In a syringe pump, this piece passes the lead nut's force to the plunger, which stands beside the screw. From the screw's axis, with z 0 on top of the nut's flange: the nut's 8 mm body rises through, with M2 threads at x ±9.3 in the flange, which is 4 mm thick and reaches 3.8 mm behind the axis; a rail carriage's face lies 10 mm behind, with M2 threads at x ±6, z 2 and -6; and the plunger's button, its top at z 0, is 23 mm in front, tied by an M3 screw from above. The housing leaves 24 mm of width as far as 5.4 mm in front of the axis, 17.6 mm as far as 6.8 mm, and from there a 15 mm wide slot toward the plunger. The force reaches 120 N when a needle blocks, and 150 pieces a year are wanted.

The arm to the plunger decides this piece. At its root it is 6 mm wide and 6 mm thick, and 120 N acts 19 mm away, so the stress is 2280/(6 x 6²/6) = 63 MPa. That would break most printed plastics, while 6061-T6 aluminium yields near 240 MPa.

A 6 mm plate, 23 mm wide, takes the nut in an 8.1 mm bore and ends in a rounded nose 7.7 mm wide, which passes the slot. The plunger's screw goes through a 3.4 mm hole there.

A leg 4 mm thick hangs 8 mm down at the back, because the lower pair of the rail carriage's threads lies below the plate. The upper pair is reached by two long holes drilled through the plate from front to back. They pass between the nut's bore and its screws, with 0.85 mm of metal left beside the bore.

It is milled in two set-ups, then cross-drilled.

The part in FreeCAD (millimetres):

```python
"""Slider."""

import FreeCAD as App
import Part
from FreeCAD import Vector

M2_HOLE = 2.2
M3_HOLE = 3.4
SYRINGE_Y = -23
SPINE_Y = 18
RAIL_H8 = 8
RUNNER_Z = 46.5
RUNNER_HOLES = (12, 8)
SLIDER_Z, SLIDER_T, SLIDER_W, SLIDER_FRONT, NOSE_W, LEG_T, LEG_H, NUT_D, NUT_PITCH = 48.5, 6, 23, -4, 8, 4, 8, 8, 18.6
NECK_W = 6
NECK_R = 1.2
SLIDER_BACK = SPINE_Y - RAIL_H8
BACK, UP = Vector(0, 1, 0), Vector(0, 0, 1)
FRONT = -BACK


def prism(start, end, corners):
    """Extrudes an outline along z from corners (a, b), or (a, b, radius) where they are rounded."""
    points = [Vector(corner[0], corner[1], start) for corner in corners]
    face = Part.Face(Part.makePolygon(points + points[:1]))
    solid = face.extrude(UP * (end - start))
    for a, b, *radius in corners:
        if radius:
            middle = Vector(a, b, (start + end) / 2)
            edges = [e for e in solid.Edges if e.CenterOfMass.distanceToPoint(middle) < 1e-4]
            solid = solid.makeFillet(radius[0], edges)
    return solid


def block(x0, x1, y0, y1, z0, z1):
    return Part.makeBox(x1 - x0, y1 - y0, z1 - z0, Vector(x0, y0, z0))


def holes(places, way, d, depth):
    """Holes into a face that looks along way."""
    return [Part.makeCylinder(d / 2, depth, place, -way) for place in places]


RUNNER_SEATS = [Vector(k * RUNNER_HOLES[0] / 2, y, RUNNER_Z - SLIDER_Z + j * RUNNER_HOLES[1] / 2)
                for y, j in ((SLIDER_FRONT, 1), (SLIDER_BACK - LEG_T, -1)) for k in (-1, 1)]
NUT_SEATS = [Vector(k * NUT_PITCH / 2, 0, SLIDER_T) for k in (-1, 1)]
SLIDER_OUTLINE = [(SLIDER_W / 2, SLIDER_BACK), (-SLIDER_W / 2, SLIDER_BACK), (-SLIDER_W / 2, SLIDER_FRONT, 1), (-NECK_W / 2, SLIDER_FRONT, NECK_R),
                  (-NOSE_W / 2, SYRINGE_Y - NOSE_W / 2, 3.5), (NOSE_W / 2, SYRINGE_Y - NOSE_W / 2, 3.5), (NECK_W / 2, SLIDER_FRONT, NECK_R), (SLIDER_W / 2, SLIDER_FRONT, 1)]

slider = prism(0, SLIDER_T, SLIDER_OUTLINE)
slider = slider.fuse(block(-SLIDER_W / 2, SLIDER_W / 2, SLIDER_BACK - LEG_T, SLIDER_BACK, -LEG_H, 0)).removeSplitter()
slider = slider.cut(
    holes([Vector(0, 0, SLIDER_T)], UP, NUT_D + 0.1, SLIDER_T)
    + holes([Vector(0, SYRINGE_Y, SLIDER_T)], UP, M3_HOLE, SLIDER_T)
    + holes(NUT_SEATS, UP, M2_HOLE, SLIDER_T)
    + holes(RUNNER_SEATS, FRONT, M2_HOLE, SLIDER_BACK - SLIDER_FRONT)
)

result = slider
Part.show(result)
```
